Inboard half of a drone arm's fold joint, 1,200 a year, used outdoors in the wet. Datum: tube axis at the butt face; x outward, y across, z up, in mm.

- Carbon tube 40/37, ends at x -4.5; cross-drilled 6.1 along y at x -56 and -26, for bonded spacers that take M4 bolts.
- Outboard half: conical seat, 40.3 narrowing to 38.6 at 6.5 deep. Its knuckle, 30 high with washers, turns on a vertical 6 mm pin at x 0, y -34. Spring and nut seats: z ±22.5.
- Folded by 135°, its horn must stop against y -34, at x -13 to -9.
- Latch jaw: swings on a 3 mm pin along x at y 25.5, z 21. Opened by 90°, it must stop against y 25.5, at z 28 to 30.5. Its flank leans 4°, lies 7 behind the butt face at y 25, and bears from z -22.5 to 6.
- Catch dowel, 4 mm: x -3.5, y 25, down to z -27.6.
- Lead bung: 33.5 seat.

Thrust bends the joint upward with 95 N m; springs squeeze the knuckle with 1300 N.

Sleeve, fork, latch lug and stop belong in one piece, and 1,200 a year pay for a mould, so it is injection moulded in PA6-GF30. The sleeve runs back 72 mm with an outside of 46.5 mm. Its bore is machined to 40.2 mm, which leaves 0.1 mm all round for epoxy. It grips 67.5 mm of tube; over two thirds of that, 95 N m becomes 2.1 kN at each end.

A spigot tapers from 40 to 38.4 mm over 6 mm. It takes the shear and comes free as the arm folds. The fork's eyes fill z 15 to 22.5 above and below the knuckle.

The lug reaches y 31. Its back leans 4°, below the friction angle, so the jaw stays put. Radii of 5 and 3.5 mm lead it into the sleeve. Five slots, 4 mm deep, thin it from the butt face and leave the jaw's face whole. A block ending at y -34 stops the folded arm.

The model, in CadQuery:

```python
"""Inner hinge. The half on the inner tube: sleeve, spigot, fork, latch lug and latch eye."""

import math
import cadquery as cq


def tan(degrees):
    return math.tan(math.radians(degrees))


BOND_D = 40.2
SLEEVE_D, SLEEVE_L, FLANGE_D, FLANGE_T = 46.5, 72, 50, 4.5
SPIGOT_D, SPIGOT_TIP, SPIGOT_L, THROAT_D = 40, 38.4, 6, 33.5
SLEEVE_BOLTS, SLEEVE_FLAT, SLEEVE_PAD = (-56, -26), 22, 24.4
PIVOT_Y = -34
PIVOT_D = 6
KNUCKLE_D = 16
BUSH_OD = 8
KNUCKLE_H, FORK_TOP, FORK_D, FORK_ROOT, LEAF = 14, 22.5, 14, 38, 2.6
FRICTION_WASHER = (FORK_D, BUSH_OD + 0.2, 1)
FORK_Z = KNUCKLE_H + FRICTION_WASHER[2]
HORN = 13
BARREL_START = 13
LUG_Y, LUG_TOP, LUG_BOTTOM, LUG_T, LUG_MIDDLE, WEDGE = 31, 6, -22.5, 7, 25, 4  # the lugs' backs and the jaw's flanks are a self-locking wedge
LUG_CORE, LUG_CORE_Z = (2, 4, 22), (-18.5, -13.5, -8.5, -3.5, 1.5)  # width, depth, from this radius
LUG_SWEEP, LUG_SWEEP_BACK = 5, 0.6  # radius by which the wall sweeps up to a lug, and how far inside the lug that arc would end
SLEEVE_ROOT = 3.5
COLLAR_W, COLLAR_LEAN = 5.8, 0.6  # the flange round the sleeve
LATCH_PIVOT = (25.5, 21)
LATCH_EYE = 4.5
LATCH_BORE = 3.15
FIN_H = 9.5
KEEPER_AT, KEEPER_D, KEEPER_L, KEEPER_END = (-LUG_T / 2, LUG_MIDDLE), 4, 18, -27.6


def inset(points, by):
    """An anticlockwise outline with every edge moved inward."""
    moved = []
    for before, here, after in zip(points[-1:] + points[:-1], points, points[1:] + points[:1]):
        a = (cq.Vector(*here) - cq.Vector(*before)).normalized()
        b = (cq.Vector(*after) - cq.Vector(*here)).normalized()
        way = cq.Vector(-a.y - b.y, a.x + b.x) * (by / (1 + a.dot(b)))
        moved.append((here[0] + way.x, here[1] + way.y))
    return moved


def oblong(x0, x1, y0, y1):
    return [(x0, y0), (x1, y0), (x1, y1), (x0, y1)]


def tapered(points, levels, plane="XY"):
    """A drafted block: the outline at each (height, inset)."""
    (start, start_inset), (end, end_inset) = levels
    return (
        cq.Workplane(plane)
        .workplane(offset=start)
        .polyline(inset(points, start_inset))
        .close()
        .workplane(offset=end - start)
        .polyline(inset(points, end_inset))
        .close()
        .loft(ruled=True)
    )


def lathed(points, axis="Z"):
    """A round body from (radius, place along the axis) points."""
    if axis == "Z":
        return cq.Workplane("XZ").polyline(points).close().revolve(360, (0, 0), (0, 1))
    return cq.Workplane("XZ").polyline([(x, r) for r, x in points]).close().revolve(360, (0, 0), (1, 0))


def rod(d, start, end):
    """A plain round bar or hole between two points."""
    start, end = cq.Vector(*start), cq.Vector(*end)
    return cq.Workplane(obj=cq.Solid.makeCylinder(d / 2, (end - start).Length, start, end - start))


def leaf(x0, x1, z0, z1, draft=0.6):
    """A layer on the pivot's side that thins away from the tube; it has its sizes where the eyes begin."""
    return tapered(oblong(x0, x1, z0, z1), [(h, (h + PIVOT_Y + FORK_D / 2 + 1) * tan(draft)) for h in (0, 50)], "XZ")


def fork_cores():
    """Windows between the leaves of the fork, from the butt face."""
    return (
        tapered(
            oblong(PIVOT_Y + FORK_D / 2 + 0.2, -11.5, FORK_Z + LEAF, FORK_TOP - LEAF),
            [(-FORK_D / 2 - 0.5, 0.1), (0, 0)],
            "YZ",
        )
        .cut(lathed([(0, -10), (SLEEVE_D / 2 - 1, -10), (SLEEVE_D / 2 - 1.2, 1), (0, 1)], "X"))
        .mirror("XY", union=True)
    )


def lug_cores():
    """Slots in the lug's butt face leave ribs behind the face that the jaw bears on."""
    wide, deep, inner = LUG_CORE
    cores = cq.Workplane("YZ")
    for z in LUG_CORE_Z:
        start = math.sqrt(inner ** 2 - z ** 2)
        cores = cores.pushPoints([((start + LUG_Y - wide) / 2, z)]).slot2D(LUG_Y - wide - start, wide)
    return cores.extrude(-deep)


def wedge_room(thick, lean):
    """A layer on the butt face that is `thick` at the middle of the lugs, and thins away from the parting."""
    back = [(-(thick - (abs(y) - LUG_MIDDLE) * tan(lean)), y) for y in (45, 0, -45)]
    return cq.Workplane("XY", origin=(0, 0, -45)).polyline([(0, -45), (0, 45), *back]).close().extrude(90)


def latch_lug(wall_d, root):
    """It lies low on the joint, where the thrust pulls; two radii blend its back into the wall, and a bevel leads the jaw on."""
    tip = LUG_T - (LUG_Y - LUG_MIDDLE) * tan(WEDGE)
    lug = rod(wall_d, (0, 0, 0), (-20, 0, 0))
    for thick, radius in (LUG_T - LUG_SWEEP_BACK, LUG_SWEEP), (LUG_T, root):
        back = [(-(thick - (y - LUG_MIDDLE) * tan(WEDGE)), y) for y in (45, -45)]
        lug = lug.union(
            cq.Workplane("XY", origin=(0, 0, -45)).polyline([(0, -45), (0, 45), *back]).close().extrude(90)
        )
        edges = [edge for face in lug.faces().vals() for wire in face.innerWires() for edge in wire.Edges()]
        lug = lug.newObject(edges).fillet(radius)
    outline = (
        cq.Workplane("YZ")
        .polyline([(5, LUG_BOTTOM - 0.5), (LUG_Y, LUG_BOTTOM), (LUG_Y, LUG_TOP), (5, LUG_TOP + 0.5)])
        .close()
        .extrude(-BARREL_START)
    )
    bevel = tapered(
        [(-(tip + x), LUG_Y + y) for x, y in ((0.7, 0), (0.7, -2.4), (-0.7, 0))],
        [(LUG_BOTTOM - 2, 0), (LUG_TOP + 2, 0)],
    )
    return lug.intersect(outline).cut(bevel)


def sleeve_bore(d):
    return lathed([(0, -SLEEVE_L), (d / 2 + 0.6, -SLEEVE_L), (d / 2, 0.6 - SLEEVE_L), (d / 2, -FLANGE_T), (THROAT_D / 2, -FLANGE_T), (THROAT_D / 2 + 0.2, SPIGOT_L), (0, SPIGOT_L)], "X")


pivot = PIVOT_D + 0.02

eye_y, eye_z = LATCH_PIVOT
half = lathed([(0, -SLEEVE_L), (SLEEVE_D / 2 - 0.8, -SLEEVE_L), (SLEEVE_D / 2, 1 - SLEEVE_L), (SLEEVE_D / 2, 0), (SPIGOT_D / 2, 0), (SPIGOT_TIP / 2, SPIGOT_L), (0, SPIGOT_L)], "X")

# flange with the latch's eye and the fin that stops the open latch
flange = (
    cq.Workplane("YZ")
    .circle(FLANGE_D / 2)
    .extrude(-10)
    .polyline([(0, 0), (LUG_Y, 0), (LUG_Y, LUG_TOP), (eye_y + LATCH_EYE - 0.2, eye_z), (eye_y, eye_z), (eye_y, eye_z + FIN_H), (0, eye_z + FIN_H + 0.5)])
    .close()
    .extrude(-10)
    .pushPoints([LATCH_PIVOT])
    .circle(LATCH_EYE)
    .extrude(-10)
    .intersect(wedge_room(COLLAR_W, COLLAR_LEAN))
)
eye = cq.Solid.makeCone(LATCH_EYE, LATCH_EYE - 0.1, COLLAR_W, cq.Vector(0, eye_y, eye_z), cq.Vector(1, 0, 0))
half = half.union(flange).union(latch_lug(SLEEVE_D, SLEEVE_ROOT)).union(eye)

# fork
fork = (
    cq.Workplane("XY")
    .polyline([(0, 0), (-FORK_ROOT, 0), (1.5 - FORK_ROOT, -18), (2 - FORK_D / 2, PIVOT_Y - 5), (0, PIVOT_Y)])
    .close()
    .extrude(30)
    .intersect(leaf(-40, 20, FORK_Z, FORK_TOP))
    .cut(leaf(-40, -FORK_D / 2 - 0.3, FORK_Z + LEAF, FORK_TOP - LEAF, -0.6))
    .union(rod(FORK_D, (0, PIVOT_Y, FORK_Z), (0, PIVOT_Y, FORK_TOP)))
    .mirror("XY", union=True)
)
half = half.union(fork)

# stop for the folded arm
half = half.union(tapered(oblong(-HORN, -KNUCKLE_D / 2 - 0.8, -FORK_Z - 1, FORK_Z + 1), [(10, -0.25), (-PIVOT_Y, 0)], "XZ"))

# pads
pad = lathed([(0, -SLEEVE_PAD), (4, -SLEEVE_PAD), (7, 3 - SLEEVE_PAD), (7, SLEEVE_PAD - 3), (4, SLEEVE_PAD), (0, SLEEVE_PAD)])
for x in SLEEVE_BOLTS:
    half = half.union(pad.translate((x, 0, 0)))

# seats for head and nut
for x in SLEEVE_BOLTS:
    for s in (-1, 1):
        half = half.cut(cq.Solid.makeCone(5.4, 5.6, 3, cq.Vector(x, s * SLEEVE_FLAT, 0), cq.Vector(0, s, 0)))

half = half.cut(sleeve_bore(BOND_D))
for x in SLEEVE_BOLTS:
    half = half.cut(rod(4.2, (x, -30, 0), (x, 30, 0)))
half = (
    half.cut(rod(LATCH_BORE, (-10, *LATCH_PIVOT), (10, *LATCH_PIVOT)))
    .cut(lug_cores())
    .cut(fork_cores())
    .cut(rod(pivot, (0, PIVOT_Y, -30), (0, PIVOT_Y, 30)))
)

r, floor = KEEPER_D / 2 - 0.015, KEEPER_END + KEEPER_L + 0.5
keeper_hole = lathed([(0, KEEPER_END), (r, KEEPER_END), (r, floor), (0, floor + r * tan(31))])
half = half.cut(keeper_hole.translate((*KEEPER_AT, 0)))

result = half
```
